Two of these, one at each end, keep the windings of a small fan stator off its steel: 1,000,000 a year. Datum: the centre of the stack's end face, z outward, a tooth along +x.

- Stack: 12.95 mm long, four teeth 4.5 mm wide; slots from radius 7.2 to 11.5, corners R0.3, mouths 2.2 mm on the diagonals. Pegs 1 mm across stand 0.2 mm high at radius 6.6 on each tooth.
- Coils: wound in place through the mouths with 0.63 mm wire; end turns reach z 3.5.
- An 11 mm tube passes through the middle.
- A board rests on this part at z 4.8.
- Three 1.1 mm pins press in at radius 11.4, at 90, 180 and 270°. Two of them take three wraps of wire each, below the board.
- At the other end, the rotor's floor stops on this part at z 4.8 when pushed.

The magnet turns at radius 13.35. The copper runs hot; V-0 plastic is required.

One shape serves both ends, injection moulded in 30% glass-filled V-0 PBT and open along the axis, so a two-plate mould makes it.

The slot liners are 0.8 mm thick with 0.05 mm of play. They reach 6.3 mm into the stack, so the two sets leave 0.35 mm between their tips and cannot clash. An end plate, also 0.8 mm, covers the teeth, with the slot mouths left open for the needle. A fence to z 3.6 keeps the end turns from spilling outward towards the magnet.

The collar has an 11.3 mm bore, clear of the tube, and stands to z 4.8. It carries the board at one end and stops the rotor at the other.

Pin bosses end at z 2.7. That leaves 2.1 mm below the board, and three wraps need 1.9 mm. The pin holes are 1.09 mm, a light press, 1.9 mm deep. Small pockets clear the stack's pegs.

The part in FreeCAD (millimetres):

```python
"""Insulator. Its origin is on the stack's end face: liners go down into the slots; fences, collar and pin bosses stand up."""

import FreeCAD as App
import Part
from FreeCAD import Vector
from math import asin, cos, degrees, radians, sin, tan

DRAFT = 0.6
PEG_R = 6.6
PEG_D = 1
PEG_H = 0.2
TEETH = 4
YOKE_R = 7.2
SHOE_R = 11.5
TOOTH_W = 4.5
MOUTH_W = 2.2
SLOT_R = 0.3
LINER, LINER_PLAY, LINER_L, PLATE, PLATE_D, FENCE, COLLAR, COLLAR_BORE = 0.8, 0.05, 6.3, 0.8, 24.4, 3.6, 4.8, 11.3
PIN_D = 1.1
PIN_R = 11.4
PIN_PRESS = 0.01
PIN_DEEP = 1.9
PIN_BOSS_D = 2.7
PIN_BOSS = 2.7
PIN_TEETH = 1, 2, 3  # one tooth has no pin, so the board fits one way only
BETWEEN_TEETH = 180 / TEETH


def polar(r, angle):
    return Vector(r * cos(radians(angle)), r * sin(radians(angle)), 0)


PIN_SPOTS = [polar(PIN_R, 360 * tooth / TEETH) for tooth in PIN_TEETH]


def level(z):
    return Vector(0, 0, z)


def drafted(length):
    """How far a drafted wall moves sideways over a length."""
    return length * tan(radians(DRAFT))


def around(shape, start=0):
    """One copy of the shape for each tooth, turned about z."""
    return [shape.rotated(level(0), Vector(0, 0, 1), start + 360 * i / TEETH) for i in range(TEETH)]


def slot_outline(inset, corner, z):
    """The outline of one winding slot at height z, made smaller all round by inset."""
    side = TOOTH_W / 2 + inset
    yoke = YOKE_R + inset
    shoe = SHOE_R - inset
    yoke_angle = degrees(asin((side + corner) / (yoke + corner)))
    shoe_angle = degrees(asin((side + corner) / (shoe - corner)))
    yoke_corner = polar(yoke + corner, yoke_angle)
    shoe_corner = polar(shoe - corner, shoe_angle)

    # one half, from the yoke to the shoe; the other half mirrors it
    half = [
        polar(yoke, yoke_angle),
        yoke_corner + polar(corner, 225 + yoke_angle / 2),
        Vector(yoke_corner.x, side, 0),
        Vector(shoe_corner.x, side, 0),
        shoe_corner + polar(corner, shoe_angle / 2 - 45),
        polar(shoe, shoe_angle),
    ]
    other_half = [Vector(p.y, p.x, 0) for p in reversed(half)]
    p = [q + level(z) for q in half + [polar(shoe, 45)] + other_half + [polar(yoke, 45)]]
    curves = [
        Part.Arc(p[0], p[1], p[2]),
        Part.LineSegment(p[2], p[3]),
        Part.Arc(p[3], p[4], p[5]),
        Part.Arc(p[5], p[6], p[7]),
        Part.Arc(p[7], p[8], p[9]),
        Part.LineSegment(p[9], p[10]),
        Part.Arc(p[10], p[11], p[12]),
        Part.Arc(p[12], p[13], p[0]),
    ]
    return Part.Wire([curve.toShape() for curve in curves])


def slots(inset, top):
    """The four winding slots, made smaller all round by inset, narrowing from top to the liners' ends."""
    draft = drafted(top + LINER_L)
    upper = slot_outline(inset, SLOT_R, top)
    lower = slot_outline(inset + draft, SLOT_R - draft, -LINER_L)
    return around(Part.makeLoft([lower, upper], True, True))


def liner_openings():
    """The room for the winding. It narrows as the liners do, so their wall stays even."""
    return slots(LINER + LINER_PLAY, PLATE)


def bore_and_slot_mouths():
    """Both are narrowest at the top of the plate and widen up and down."""
    length = PLATE + LINER_L
    draft = drafted(length)
    bore = [
        Part.makeCone(COLLAR_BORE / 2, COLLAR_BORE / 2 + draft, length, level(PLATE), Vector(0, 0, way))
        for way in (1, -1)
    ]
    x = SHOE_R + 0.5 - 4 / 2
    narrow = MOUTH_W / 2
    wide = narrow + draft
    profile = Part.makePolygon([
        Vector(x, -wide, PLATE - length),
        Vector(x, wide, PLATE - length),
        Vector(x, narrow, PLATE),
        Vector(x, wide, PLATE + length),
        Vector(x, -wide, PLATE + length),
        Vector(x, -narrow, PLATE),
        Vector(x, -wide, PLATE - length),
    ])
    mouth = Part.Face(profile).extrude(Vector(4, 0, 0))
    return bore + around(mouth, BETWEEN_TEETH)


def pin_cylinders(r, height, z):
    return [Part.makeCylinder(r, height, spot + level(z)) for spot in PIN_SPOTS]


fence = SHOE_R - LINER
liners = slots(LINER_PLAY, 0)
fence_outside = Part.makeCone(fence + LINER + 0.1, fence + LINER + 0.05, FENCE - PLATE, level(PLATE))
fence_inside = Part.makeCone(fence, fence + 0.05, FENCE - PLATE, level(PLATE))
collar_r = COLLAR_BORE / 2 + PLATE + 0.1
collar = Part.makeCone(collar_r, collar_r - drafted(COLLAR - PLATE), COLLAR - PLATE, level(PLATE))
pin_bosses = pin_cylinders(PIN_BOSS_D / 2, PIN_BOSS, 0)
pin_holes = pin_cylinders((PIN_D - PIN_PRESS) / 2, PIN_DEEP, PIN_BOSS - PIN_DEEP)
wraps = pin_cylinders(PIN_BOSS_D / 2 + 0.2, FENCE, PIN_BOSS)
pegs = around(Part.makeCylinder(PEG_D / 2 + 0.2, 2 * PEG_H, polar(PEG_R, 0)))

insulator = Part.makeCylinder(PLATE_D / 2, PLATE)
insulator = insulator.multiFuse(liners)
insulator = insulator.cut(liner_openings())
insulator = insulator.multiFuse([fence_outside.cut(fence_inside), collar] + pin_bosses)
insulator = insulator.cut(bore_and_slot_mouths())
insulator = insulator.cut(pin_holes)
insulator = insulator.cut(wraps)  # room for the wraps
insulator = insulator.cut(pegs)  # room for the last sheet's pegs

result = insulator.removeSplitter()
Part.show(result)
```
